Until a servo motor is installed, perhaps after months on a dealer's shelf, its power connector has to be kept clean and its thread unharmed. The connector is an M58 x 2 male thread; from its open mouth it is 16.7 mm back to a 60 mm collar, with a soft O-ring 59 mm across just ahead of it, and the longest contact pin ends 1 mm inside the mouth. The protection should go on and come off by hand, without turning, and stay on in transit. 3,000 are used a year.

A push-on cap in soft LDPE protects the thread without marking it and springs enough to grip. It is injection moulded with a 1.3 mm floor and a skirt that tapers from 1.2 mm to 0.95 mm at its open end.

The bore is 58.4 mm, which slides over the thread freely. Grip comes from three thin ribs that stand 0.4 mm inside the thread's radius: the wall is pushed out at each rib and draws in between them, so the cap holds even though moulding and thread sizes vary. Each rib has a ramp toward the mouth, so it rides up over the first turn.

The flat floor rests on the connector's mouth, 1 mm clear of the longest pin. The skirt reaches 15.7 mm down and stops 1 mm before the collar, covering the whole thread and just touching the O-ring. At the closed end the outside steps out to 64.2 mm, which gives fingers an edge to pull on.

The part in FreeCAD (millimetres):

```python
"""Power cap."""

import math

import FreeCAD as App
import Part
from FreeCAD import Vector

SHELL_THREAD = (58, 2)
CAP_WALL = 1.3
CAP_PLAY, CAP_RIB_L = 0.2, 10
POWER_CAP_GRIP = 0.4
POWER_CAP_L, POWER_CAP_RIM = 17, (61.8, 63, 64.2)


def half_section(points):
    """Half the section of a round piece, as (radius, z); a third number rounds that corner."""
    corners = [Vector(p[0], 0, p[1]) for p in points]
    turns = []
    for i, (p, corner) in enumerate(zip(points, corners)):
        if len(p) < 3:
            turns.append([corner])
            continue
        radius = p[2]
        before = (corners[i - 1] - corner).normalize()
        after = (corners[(i + 1) % len(corners)] - corner).normalize()
        half = before.getAngle(after) / 2
        reach = radius / math.tan(half)
        middle = corner + (before + after).normalize() * (radius / math.sin(half) - radius)
        turns.append([corner + before * reach, middle, corner + after * reach])
    edges = []
    for i, turn in enumerate(turns):
        edges.append(Part.LineSegment(turns[i - 1][-1], turn[0]).toShape())
        if len(turn) == 3:
            edges.append(Part.Arc(*turn).toShape())
    return Part.Face(Part.Wire(edges))


def cap_rib(seat, grip):
    """A rib on +X inside a cap, with a ramp toward the mouth"""
    wall = seat + CAP_WALL / 2
    section = half_section([(seat - grip, 0), (wall, 0), (wall, -CAP_RIB_L - 5), (seat - grip + 0.1, -CAP_RIB_L)])
    return section.translated(Vector(0, -0.5, 0)).extrude(Vector(0, 1, 0))


def power_cap_sections():
    """Outside and inside, from the floor at z = 0 toward the mouth."""
    bore, step = SHELL_THREAD[0] / 2, 1.6
    outside = [(0, CAP_WALL)]
    for k, d in enumerate(reversed(POWER_CAP_RIM)):
        outside += [(d / 2, CAP_WALL - k * step), (d / 2 - 0.05, CAP_WALL - (k + 1) * step)]
    outside += [(bore + CAP_WALL + 0.15, CAP_WALL - 3 * step), (bore + CAP_WALL, CAP_WALL - POWER_CAP_L)]
    return outside, [(bore + CAP_PLAY + 0.15, CAP_WALL - POWER_CAP_L), (bore + CAP_PLAY, 0, 0.4), (0, 0)]


outside, inside = power_cap_sections()
# Turned so that the seam of the round faces lies under a rib
section = half_section(outside + inside).rotated(Vector(0, 0, 0), Vector(0, 0, 1), 90)
cap = section.revolve(Vector(0, 0, 0), Vector(0, 0, 1), 360)
rib = cap_rib(SHELL_THREAD[0] / 2, POWER_CAP_GRIP)
ribs = [rib.rotated(Vector(0, 0, 0), Vector(0, 0, 1), angle) for angle in (90, 210, 330)]

result = cap.fuse(ribs).removeSplitter()
Part.show(result)
```
